The cap closes the rear of a brushed motor, carries its rear bearing and lets the cable out. Heights are from the end face of the motor tube, 40 mm outside and 37 mm bore.

- Bearing: 9 mm outside, from 11 to 15 mm, pushed upward by a spring. Its inner ring is 5.6 mm.
- Two M3 socket-head tie screws at radius 15, at 50 and 230 degrees; heads must not stand out.
- An M2 screw through the tube, 2.3 mm below its end at 31 degrees, must fix the cap's angle, which sets the brush timing.
- An O-ring on the brush card needs pressing down to -3.5 mm.
- Cable grommet: 6.5 mm hole at 138 degrees, 7.2 mm up.
- Earth screw: M3 × 6 from inside, at (1.4, 12.5).
- Plug and wires fill the inside up to about 10.5 mm.

The tube is earthed through this part. Dusty air. 1,000 a year.

The cap has to centre the bearing on the tube, so spigot and bearing seat are turned in one chucking from 6061 bar. The spigot is 36.98 mm across and 3.5 mm long, and its end presses the O-ring.

Inside, a 34 mm room 11 mm high takes plug and wires and leaves a 3 mm wall for the grommet. The roof above is 6.5 mm thick. It holds the 9 mm bearing seat, the earth thread and counterbores 3.3 mm deep that sink the tie screws' heads. A 7 mm relief over the bearing keeps the inner ring and the shaft free, with 2 mm of metal above it.

A slot 2.1 mm wide in the spigot drops over the M2 screw, so the cap fits at one angle only.

The outside is anodised black. The inside, the spigot with its shoulder and the counterbores are masked and stay bare, because the earth path runs through them.

The model, in build123d:

```python
"""Rear cap."""

import math
from build123d import *

EDGE = 0.3  # broken edges and lead-ins
FIT = 0.02  # comes off the spigot's diameter, so that it enters the tube
M3_CLEAR = 3.4
M3_HEAD_BORE = 5.8
M3_HEAD_DEEP = 3.3
DRIVE_D = 40
CAP_H = 17.5
CAP_BREAK = 0.8
B684 = (4, 9, 4)
SLEEVE_Z = 7.2
SLEEVE_HOLE = 6.5
CABLE_ANGLE = 138
SIDE_SCREW_D = 2
STOP_SCREW_L = 4
TUBE_SEAT_D = 37
SHIELD_RECESS = 0.5
TIE_PCD, TIE_ANGLE, TIMING_SLOT_W, TIMING_SLOT_DEEP = 30, 50, 2.1, 2.5
CAP_SPIGOT_L, CAP_ROOM_D, CAP_ROOM_Z, CAP_RELIEF_D = 3.5, 34, 11, 7
MAGNET_ARC = 135
CAP_SEAT_Z = CAP_ROOM_Z + B684[2]
CAP_FLOOR_Z = CAP_SEAT_Z + SHIELD_RECESS
STOP_OFFSET = 90 - MAGNET_ARC / 2 - math.degrees(math.asin(SIDE_SCREW_D / (DRIVE_D - 2 * STOP_SCREW_L)))
TIMING_ANGLE, CARD_ANGLE = TIE_ANGLE - STOP_OFFSET, TIE_ANGLE - 90
EARTH_AT = (-7, 10.5)
UP = (Align.CENTER, Align.CENTER, Align.MIN)


def half_section(*points):
    """The section of a turned piece, from (diameter, z) corners."""
    with BuildSketch(Plane.XZ) as section:
        with BuildLine():
            Polyline(*[(d / 2, z) for d, z in points], close=True)
        make_face()
    return section.sketch


def polar(radius, angle):
    return radius * math.cos(math.radians(angle)), radius * math.sin(math.radians(angle))


def bolt_circle(diameter, count, start=0):
    return [polar(diameter / 2, start + 360 * k / count) for k in range(count)]


def radial(radius, angle, z):
    """A place on a round piece, with its z pointing outward."""
    return Rot(0, 0, angle) * Location((radius, 0, z), (0, 90, 0))


def broken(d, z0, z1, low=EDGE, high=EDGE):
    """An outside diameter from z0 up to z1, with its ends chamfered."""
    return [*([(d - 2 * low, z0)] if low else []), (d, z0 + low), (d, z1 - high), *([(d - 2 * high, z1)] if high else [])]


def bored(d, z0, z1, low=EDGE, high=EDGE):
    """A bore from z0 up to z1, with lead-ins at its ends."""
    return [*([(d + 2 * low, z0)] if low else []), (d, z0 + low), (d, z1 - high), *([(d + 2 * high, z1)] if high else [])]


TIE_HOLES = bolt_circle(TIE_PCD, 2, TIE_ANGLE)
CAP_OUTSIDE = broken(TUBE_SEAT_D - FIT, -CAP_SPIGOT_L, 0, high=0) + broken(DRIVE_D, 0, CAP_H, high=CAP_BREAK)
CAP_INSIDE = bored(CAP_ROOM_D, -CAP_SPIGOT_L, CAP_ROOM_Z, 0, 0) + bored(B684[1], CAP_ROOM_Z, CAP_SEAT_Z, high=0) + bored(CAP_RELIEF_D, CAP_SEAT_Z, CAP_FLOOR_Z, 0, 0)
CARD_TURN = Rot(0, 0, CARD_ANGLE)
EARTH_HOLE = tuple((CARD_TURN * Pos(*EARTH_AT)).position)[:2]

with BuildPart() as cap:
    revolve(half_section(*CAP_OUTSIDE, (0, CAP_H), (0, CAP_FLOOR_Z), *reversed(CAP_INSIDE)))
    with Locations(*[(x, y, CAP_H) for x, y in TIE_HOLES]):
        CounterBoreHole(M3_CLEAR / 2, M3_HEAD_BORE / 2, M3_HEAD_DEEP, CAP_H - CAP_ROOM_Z)
    with Locations(radial(0, CABLE_ANGLE, SLEEVE_Z)):
        Cylinder(SLEEVE_HOLE / 2, DRIVE_D, align=UP, mode=Mode.SUBTRACT)
    with Locations((*EARTH_HOLE, CAP_H)):
        Hole(3 / 2, CAP_H - CAP_ROOM_Z)
    with Locations(Location((0, 0, -CAP_SPIGOT_L), (0, 0, TIMING_ANGLE))):
        Box(DRIVE_D / 2, TIMING_SLOT_W, TIMING_SLOT_DEEP, align=(Align.MIN, Align.CENTER, Align.MIN), mode=Mode.SUBTRACT)

result = cap.part
```
